Lid for a potted diode module, 100,000 a year. Datum: heat sink face, midway between the mounting screws.

- **Case:** rim at 23 mm, 67 x 24.2 mm outside; opening 65.4 x 22.4 mm, 1.7 mm deep; the room below it is 64.6 x 20 mm.
- **Terminals:** at x = −24.8 and 15.2 mm, with a spare at −4.8. Each holds an M5 nut, 8 mm across flats, 4.7 mm high, top at 29.4 mm, against 4 N m. Screw tips reach 20.5 mm.
- **Straps:** 15 x 1 mm, nickel-plated, upright at x = −31.0 and 21.4 mm, later folded onto the nuts at a neck 12.6 mm wide. The pads end 27 mm apart; the surface path between them must be 30 mm.
- **Control pins (other versions):** four, through openings of 1.8 x 1 mm, at x = 28.4, y = ±2.9 and ±7.5 mm.
- **Fills:** 10 cm³ of gel up to 14.5 mm is already in and swells by 0.85 cm³ when hot. Hard resin, poured after the lid is on, covers it to 22.3 mm and fixes the lid.

The lid is injection moulded in PBT-GF30 V0, with slots and pockets along the mould's pull.

Hexagonal pockets, 8.2 mm across flats and 4.3 mm deep, leave each nut 0.4 mm proud, so it clamps against the strap. A blind well below runs 0.8 mm past the screw's tip and keeps resin out. Beside each used slot, a rounded ridge level with the nut guides the fold. The slots narrow to 15.4 mm to centre the straps.

Two cross grooves, 1.7 mm deep, lengthen the surface path from 27 to about 33 mm.

The resin would lock the gel in, so a bell hangs from the ceiling and dips 0.5 mm into the gel. It keeps 2.1 cm³ of air for 0.85 cm³ of swelling.

A lip, 65 x 22 mm, stands 0.8 mm deep in the resin all round. Resin enters through the spare slot, and the pin slots end on it. Most of the underside is cored to walls near 2 mm.

The part in build123d (millimetres):

```python
"""Lid."""

from functools import cache
from math import radians, tan
from build123d import *

terminal_pitch, middle_x = 20, -4.8
terminal_x = [middle_x + i * terminal_pitch for i in (-1, 0, 1)]
terminals = [(x, 0) for x in terminal_x]
width = 25
edge_r = 0.3
rim_z = 0.5
seam_z = 23
tower_l = 67
side_draft, end_draft, fine_draft = 1, 2, 0.5
wall = 1.8
inner_r = 0.8
room_w = 20
play = 0.1
lip_h, rebate_l, rebate_w, glue_gap = 1.5, 65.4, 22.4, 0.2  # bonded joints of lid, housing and baseplate
lip_l, lip_w = rebate_l - 2 * glue_gap, rebate_w - 2 * glue_gap
top_z, step_z, step_x, land_r = 29, 26, 24, 0.2
groove_x, groove_w, groove_depth = (-15.2, 4.8), 2.6, 1.7
pocket_af, pocket_depth, pocket_lead, tip_d = 8.2, 4.3, 0.4, 6
slot_l, slot_w, leg_x = 16, 1.4, 6.2
gate_x, gate_l, gate_y, gate_depth = 28.4, 5, 9.5, 2.4
rib_w, rib_h = 1.8, 1.2
pin_y, pin_size = (-7.5, -2.9, 2.9, 7.5), (1.8, 1)
boss_wall, groove_wall, tip_depth = 1.4, 1, 9.3
guide_l, strap_lead = 15.4, 0.8  # the slots narrow downward to centre the straps, and have a lead-in
bell_x, bell_size, bell_t, bell_dip = -9.3, (17.4, 17), 1.2, 0.5
slot_x = [x + side * leg_x for x, side in zip(terminal_x, (-1, 1, 1))]
ceiling_z, nut_z, lip_z = top_z - wall, top_z - pocket_depth, seam_z - lip_h
nut_h = 4.7
strip_t = 1
neck_w = 12.6
fold_r = 1.2  # a tighter fold would craze the nickel
gel_z = 14.5
terminal_places = [Location((terminal_x[0], 0, 0), (0, 0, 180)), Location((terminal_x[2], 0, 0))]
FROM_LEFT = (Align.MIN, Align.CENTER)


def level(z):
    return Plane.XY.offset(z)


def lean(height, draft):
    return height * tan(radians(draft))


def width_at(z):
    """Outside width of the drafted case."""
    return width - 2 * lean(z - rim_z, side_draft)


def bell():
    """Hangs from the lid into the gel and keeps a sealed cushion of air, into which the warm gel swells."""
    depth = ceiling_z - gel_z + bell_dip
    with BuildPart() as walls:
        with BuildSketch(level(ceiling_z)):
            with Locations((bell_x, 0)):
                RectangleRounded(*bell_size, inner_r + bell_t)
        extrude(amount=-depth, taper=fine_draft)
        with BuildSketch(level(ceiling_z)):
            with Locations((bell_x, 0)):
                RectangleRounded(*[a - 2 * bell_t for a in bell_size], inner_r)
        extrude(amount=-depth, taper=-fine_draft, mode=Mode.SUBTRACT)
    return walls.part


@cache
def lid_outside():
    """The lid before it is cored: lands, grooves, gate step and all that opens upward."""
    ridge_x, ridge_z = leg_x - strip_t / 2 - fold_r, nut_z + nut_h
    ridge_r = leg_x - slot_w / 2 - ridge_x
    with BuildPart() as body:
        with BuildSketch(level(seam_z)):
            RectangleRounded(tower_l, width_at(seam_z), edge_r + land_r)
        extrude(amount=top_z - seam_z, taper=side_draft)
        with BuildSketch(level(step_z)):  # gate step
            with Locations((step_x, 0)):
                Rectangle(tower_l / 2, 2 * width, align=FROM_LEFT)
        extrude(amount=top_z - step_z, taper=-side_draft, mode=Mode.SUBTRACT)
        with BuildSketch(level(top_z)):  # creepage grooves
            with Locations([(x, 0) for x in groove_x]):
                Rectangle(groove_w, 2 * width)
        extrude(amount=-groove_depth, taper=end_draft, mode=Mode.SUBTRACT)
        fillet(body.edges().group_by(Axis.Z)[-1], land_r)
        with BuildSketch(level(step_z)):  # rib between the gate pockets
            with Locations((step_x - wall, 0)):
                Rectangle(tower_l / 2 - play - step_x + wall, rib_w, align=FROM_LEFT)
        extrude(amount=rib_h, taper=end_draft)
        fillet(body.edges(Select.LAST).group_by(Axis.Z)[-1].sort_by(Axis.X)[-1], edge_r)
        with BuildSketch(level(seam_z)):  # lip all round, set in the epoxy
            RectangleRounded(lip_l, lip_w, edge_r)
        extrude(amount=-lip_h, taper=fine_draft)
        with BuildSketch(level(lip_z)):  # closed ends of the wells for the screw tips: the outer two set in the epoxy, the middle one in the bell
            with Locations(terminals):
                Circle(tip_d / 2 + boss_wall)
        extrude(amount=top_z - tip_depth - boss_wall - lip_z, taper=side_draft)
        add(bell())
        for af, depth, draft in (pocket_af + 2 * pocket_lead, pocket_lead, 45), (pocket_af, pocket_depth, fine_draft):
            with BuildSketch(level(top_z)):  # nut pockets and their lead-in
                with Locations(terminals):
                    RegularPolygon(af / 2, 6, major_radius=False, rotation=30)
            extrude(amount=-depth, taper=draft, mode=Mode.SUBTRACT)
        with BuildSketch(level(nut_z)):
            with Locations(terminals):
                Circle(tip_d / 2)
        extrude(amount=pocket_depth - tip_depth, taper=side_draft, mode=Mode.SUBTRACT)
        for x in slot_x:  # strap slots
            with BuildSketch(Plane.YZ.offset(x)):
                with Locations((0, top_z)):
                    Polygon((-slot_l / 2, 0), (-guide_l / 2, -wall), (guide_l / 2, -wall), (slot_l / 2, 0), align=None)
            extrude(amount=slot_w / 2, both=True, mode=Mode.SUBTRACT)
        for place in terminal_places:  # rounded ridge, level with the nut, over which the strap is folded
            across = Plane(place * Plane.XZ.location * Pos(ridge_x, ridge_z - ridge_r))
            with BuildSketch(across):
                Rectangle(ridge_r, ridge_r, align=Align.MIN)
            extrude(amount=neck_w / 2 + edge_r, both=True, mode=Mode.SUBTRACT)
            with BuildSketch(across):
                Circle(ridge_r)
                Rectangle(ridge_r, ridge_r, align=Align.MIN, mode=Mode.INTERSECT)
            extrude(amount=neck_w / 2 + edge_r, both=True)
        with BuildSketch(level(step_z)):  # gate pockets and their pin slots, empty in a diode module
            with Locations((gate_x, 0)), GridLocations(0, gate_y + rib_w / 2, 1, 2):
                Rectangle(gate_l, gate_y - rib_w / 2)
        extrude(amount=-gate_depth, taper=side_draft, mode=Mode.SUBTRACT)
        with BuildSketch(level(step_z)):
            with Locations([(gate_x, y) for y in pin_y]):
                Rectangle(*pin_size)
        extrude(amount=lip_z - step_z, mode=Mode.SUBTRACT)
    return body.part


@cache
def make_lid():
    start, inside_w = slot_x[0] - slot_w / 2, room_w - play
    with BuildPart() as boss:  # round a nut pocket; its chamfer leads the strap into the slot
        with BuildSketch(level(ceiling_z)):
            RegularPolygon(pocket_af / 2 + boss_wall, 6, major_radius=False, rotation=30)
        extrude(amount=nut_z - boss_wall - ceiling_z, taper=fine_draft)
        chamfer(boss.edges().group_by(Axis.Z)[0], strap_lead)
        with BuildSketch(level(lip_z)):
            Circle(tip_d / 2 + boss_wall)
        extrude(amount=nut_z - lip_z, taper=-side_draft)
    with BuildPart() as core:  # the underside is cored to an even wall, its ends flush with the slots
        for left, right, roof in ((start, slot_x[-1] + slot_w / 2, ceiling_z),
                                  (terminal_x[-1], gate_x - gate_l / 2 - boss_wall, step_z - wall)):
            with BuildSketch(level(roof)):
                with Locations((left, 0)):
                    Rectangle(right - left, inside_w + 2 * lean(ceiling_z - roof, fine_draft), align=FROM_LEFT)
            extrude(amount=lip_z - roof, taper=-fine_draft)
        chamfer(core.edges().filter_by(Axis.Y).group_by(Axis.Z)[1].sort_by(Axis.X)[0], strap_lead)
        with BuildSketch(level(ceiling_z)):
            with Locations([(x, 0) for x in groove_x]):
                Rectangle(groove_w + 2 * groove_wall, width)
        extrude(amount=-groove_depth, taper=end_draft, mode=Mode.SUBTRACT)
        fillet(core.edges().filter_by(Axis.X).group_by(Axis.Z)[-1], inner_r)
        with Locations(terminals):
            add(boss.part, mode=Mode.SUBTRACT)
        add(bell(), mode=Mode.SUBTRACT)
    with BuildPart() as lid:
        add(lid_outside())
        add(core.part, mode=Mode.SUBTRACT)
    return lid.part


result = make_lid()
```
